- Carries one servo on the outside of a robot leg's base, so that the servo can be removed from outside. Twelve are needed a year.
- Datum: centre of the block behind the base's 3 mm side wall; x outward, y up.
- Block threads: M4 at (±16, ±25). Its 4 mm dowels stand through the wall at (9, 25) and (-9, -25).
- Servo: flat back on this part, M3 threads 8 mm deep at (-16, ±14) and (20, ±14). Its case covers x -21 to 47, y ±19.
- The wall behind has 6.5 mm holes opposite the servo's threads.
- Room: a swinging link passes above y = 34; a 14 mm shaft stands at x = -52.
- Load: servo reaction, 11.3 N m at peak, either way. The servo drives a slotted arm by a roller on a 35 mm crank, 55 mm out from this part, so a side force comes with the torque: 323 N at mid-stroke, more toward the ends.

The servo's case hides its own screws, so they must come from behind. I screw the servo to this plate first, with the M3 heads on the inner face, where they sink into the wall's 6.5 mm holes. Plate and servo then go on together by four M4 screws at y = ±25, which stay clear of the case and can be reached from outside.

The plate is 52 x 61.4 mm. The width covers the servo hole at x = 20 with 6 mm to the edge.

At 11.3 N m each M3 screw sees 11.3 / (4 x 0.023 m) = 120 N from the torque alone. The crank's 323 N brings the worst screw to about 180 N across. It also tips the servo about the edge of its case, 33 mm from the far screws, and pulls each of those two with 323 x 55 / (2 x 33) = 270 N. Over the 11 mm to the M4 row that bends the plate to 2 x 270 x 11 / (52 x 3² / 6) = 76 MPa, against a yield of 193 MPa for 5052-H32. This leaves a factor of 2.5 for the higher force toward the ends of the stroke. Close to the ends, with the leg blocked at peak torque, the force passes that and the plate yields: there it misses its load. A thicker plate is no cure, as the force grows without limit toward the crank's dead points. The controller must cut the servo's torque there to keep the force under 500 N, which bends the plate to 76 x 500 / 323 = 118 MPa. An M3 x 10 screw then enters 7 of the servo's 8 mm.

The outline is laser-cut. Dowel and servo holes are drilled in one set-up, which keeps them true to each other. Their play, 0.1 mm on the dowels and 0.4 mm on the M3 screws, still lets a replaced servo sit up to 0.5 mm from where the last one sat, so its zero is set anew.

CAD program (CadQuery, mm):

```python
"""Servo plate."""

import math
import cadquery as cq

PLATE_PLAY = 0.3
CLEAR = {3: 3.4, 4: 4.5, 5: 5.5}
DOWEL_D = 4
SERVO_HOLES = [(x, y) for x in (14, -22) for y in (14, -14)]  # M3 in both faces
BODY_HIGH = 529
YAW_X = 297
BASE_T = 3
YAW_BLOCK_H = 62
YAW_FLANGE_T = 12
YAW_BLOCK_Y = BODY_HIGH - YAW_BLOCK_H / 2
YAW_SCREWS = [(x, y * (YAW_BLOCK_H - YAW_FLANGE_T) / 2) for x in (-16, 16) for y in (-1, 1)]
YAW_DOWELS = [(s * 9, s * (YAW_BLOCK_H - YAW_FLANGE_T) / 2) for s in (1, -1)]
SERVO_PLATE_L = 52
CRANK_SPAN = 50
HIP_ARM_AT = (245, YAW_BLOCK_Y)
HIP_SERVO_AT = (HIP_ARM_AT[0] + CRANK_SPAN, HIP_ARM_AT[1])


def polar(r, angle, origin=(0, 0)):
    return origin[0] + r * math.cos(math.radians(angle)), origin[1] + r * math.sin(math.radians(angle))


def turned(point, angle, origin=(0, 0)):
    return polar(point[1], angle + 90, polar(point[0], angle, origin))


def servo_holes(at, angle):
    return [turned(p, angle, at) for p in SERVO_HOLES]


BASE_DOWEL_D = DOWEL_D + 0.1
SERVO_PLATE_HOLES = [(x - YAW_X, y - YAW_BLOCK_Y) for x, y in servo_holes(HIP_SERVO_AT, 180)]

plate = (
    cq.Workplane("XY")
    .rect(SERVO_PLATE_L, YAW_BLOCK_H - 2 * PLATE_PLAY)
    .extrude(BASE_T)
    .edges("|Z")
    .fillet(4)
    .faces(">Z")
    .workplane(origin=(0, 0, 0))
    .pushPoints(YAW_SCREWS)
    .hole(CLEAR[4])
    .pushPoints(YAW_DOWELS)
    .hole(BASE_DOWEL_D)
    .pushPoints(SERVO_PLATE_HOLES)
    .hole(CLEAR[3])
)

result = plate
```
